- The outer wall of a robot's head, and the part the audience sees most. One a year.
- Datum: the head's turning axis and the floor's underside.
- It wraps a 3 mm floor and a 1.5 mm lid of the same outline: a nose of 66.2 mm radius centred 33 mm ahead of the axis, sides that close in at 10°, and a flat back 110.2 mm behind the axis. The lid's top is at 48 mm.
- Six posts take M2.5 screws 11 mm up: two at 23.5° either side of the nose, two along each side, which enter the wall's outer face 17.3 mm ahead of the axis and 82.2 mm behind it.
- Two cross bars at the back take M2.5 screws at x ±24.5, at heights 6.2 and 43.3 mm.
- Two 25 mm fans blow through the back at x ±15.5, height 27 mm, with screws 20 mm apart.
- It must come off for service.

A single wall with one joint looks cleanest, so the band is one strip, about 590 mm long and 48 mm high. All its holes are laser-cut in the flat. The two rear corners are then bent on the brake and the nose is rolled to 68 mm outside radius.

The corners have a 2 mm inner radius in 1.52 mm sheet. 6061-T6 would be likely to crack there; 5052-H32 bends that tightly and polishes well.

The ends meet with a 0.4 mm gap in the middle of the back, between the fans, where both cross bars can hold them. The band clears floor and lid by 0.3 mm, so it slides over the floor, takes the lid from above and hides both edges.

Each fan blows through eight 4 mm holes on a 17 mm circle, which keep fingers out. Ten 2.7 mm holes take the wall's screws.

The model, in FreeCAD:

```python
"""Head band. One strip: two corners on the brake, the nose in the rolls, and a butt seam between the fan grilles."""

import math
import FreeCAD as App
import Part
from FreeCAD import Vector

THIN = 1.52
PLATE = 3.04
ROD = 6.35
CLEAR = {2: 2.2, 2.5: 2.7, 3: 3.4, 4: 4.2, 5: 5.3, 6: 6.2}
HEAD_R, HEAD_CENTRE, HEAD_REAR, HEAD_HIGH, HEAD_TAPER, HEAD_CORNER = 68, -33, 112, 48, 10, 2
BAND_SEAM = 0.4
BAND_SCREW_Z = 8
FRONT_POST_ANGLE, SIDE_POSTS, REAR_POST_X = 23.5, (4, 105), 34
SEAM_SCREW_X = 24.5
FAN_X = 15.5
FAN_Z = 27
FAN_HOLES = 20
GRILLE = 17
GRILLE_HOLE = 4


def polar(r, angle, start=(0, 0)):
    return start[0] + r * math.cos(math.radians(angle)), start[1] + r * math.sin(math.radians(angle))


def turned(points, at, angle):
    return [polar(y, angle + 90, polar(x, angle, at)) for x, y in points]


def head_posts():
    """x, y and the heading of the band's screw for each post of the head."""
    inner = HEAD_R - THIN
    front = math.sqrt(inner**2 - (ROD / 2) ** 2) - ROD / 2
    left = [(*polar(front, FRONT_POST_ANGLE - 90, (0, HEAD_CENTRE)), FRONT_POST_ANGLE - 90),
            *[(*turned([(inner - ROD / 2, run)], (0, HEAD_CENTRE), HEAD_TAPER)[0], HEAD_TAPER) for run in SIDE_POSTS], (REAR_POST_X, HEAD_REAR - THIN - ROD / 2, 90)]
    return left + [(-x, y, 180 - a) for x, y, a in left]


def hole(d, at, way):
    """A cutter through the sheet, centred on a point of its outer face."""
    at, way = Vector(*at), Vector(*way)
    return Part.makeCylinder(d / 2, 4 * THIN, at - way * (2 * THIN), way)


def teardrop(inset):
    """The head's plan, so far inside the band's outer face."""
    r, rear = HEAD_R - inset, HEAD_REAR - inset
    radius = HEAD_CORNER + THIN - inset
    x, y = polar(r, HEAD_TAPER, (0, HEAD_CENTRE))
    # centre of the corner's bend, one radius inside the side and the rear
    bend_x, bend_y = polar(r - radius, HEAD_TAPER, (0, HEAD_CENTRE))
    bend = (bend_x - (rear - radius - bend_y) * math.tan(math.radians(HEAD_TAPER)), rear - radius)
    right = [(x, y)] + [polar(radius, a, bend) for a in (HEAD_TAPER, (HEAD_TAPER + 90) / 2, 90)]
    a, b, c, d = [Vector(px, py, 0) for px, py in right]
    e, f, g, h = [Vector(-px, py, 0) for px, py in reversed(right)]
    edges = [
        Part.LineSegment(a, b),
        Part.Arc(b, c, d),
        Part.LineSegment(d, e),
        Part.Arc(e, f, g),
        Part.LineSegment(g, h),
        Part.Arc(h, Vector(0, HEAD_CENTRE - r, 0), a),
    ]
    return Part.Face(Part.Wire([edge.toShape() for edge in edges]))


SEAM_BAR_Y = HEAD_REAR - THIN - ROD / 2
SEAM_BAR_Z = (PLATE + ROD / 2, HEAD_HIGH - THIN - ROD / 2)
FAN_SCREWS = [(sx * FAN_HOLES / 2, sy * FAN_HOLES / 2) for sx in (1, -1) for sy in (1, -1)]
GRILLE_SPOTS = [polar(GRILLE / 2, 45 * k + 22.5) for k in range(8)]


def band_screws():
    """Where each screw enters the band, and from which way: six into posts, and two into each seam bar."""
    posts = [post for post in head_posts() if post[1] < SEAM_BAR_Y - ROD]
    reach = [HEAD_R - math.dist(post[:2], (0, HEAD_CENTRE)) if post[1] < HEAD_CENTRE else ROD / 2 + THIN for post in posts]
    return ([((*polar(r, a, (x, y)), BAND_SCREW_Z + PLATE), (*polar(1, a), 0)) for r, (x, y, a) in zip(reach, posts)]
            + [((side * SEAM_SCREW_X, HEAD_REAR, z), (0, 1, 0)) for z in SEAM_BAR_Z for side in (1, -1)])


up = Vector(0, 0, HEAD_HIGH)
band = teardrop(0).extrude(up).cut(teardrop(THIN).extrude(up))
band = band.cut(Part.makeBox(BAND_SEAM, 4 * THIN, HEAD_HIGH, Vector(-BAND_SEAM / 2, HEAD_REAR - 2 * THIN, 0)))

cutters = []
for fan_x in (FAN_X, -FAN_X):
    for d, spots in ((GRILLE_HOLE, GRILLE_SPOTS), (CLEAR[2.5], FAN_SCREWS)):
        cutters += [hole(d, (fan_x + x, HEAD_REAR, FAN_Z + z), (0, 1, 0)) for x, z in spots]
cutters += [hole(CLEAR[2.5], at, way) for at, way in band_screws()]

result = band.cut(cutters)
Part.show(result)
```
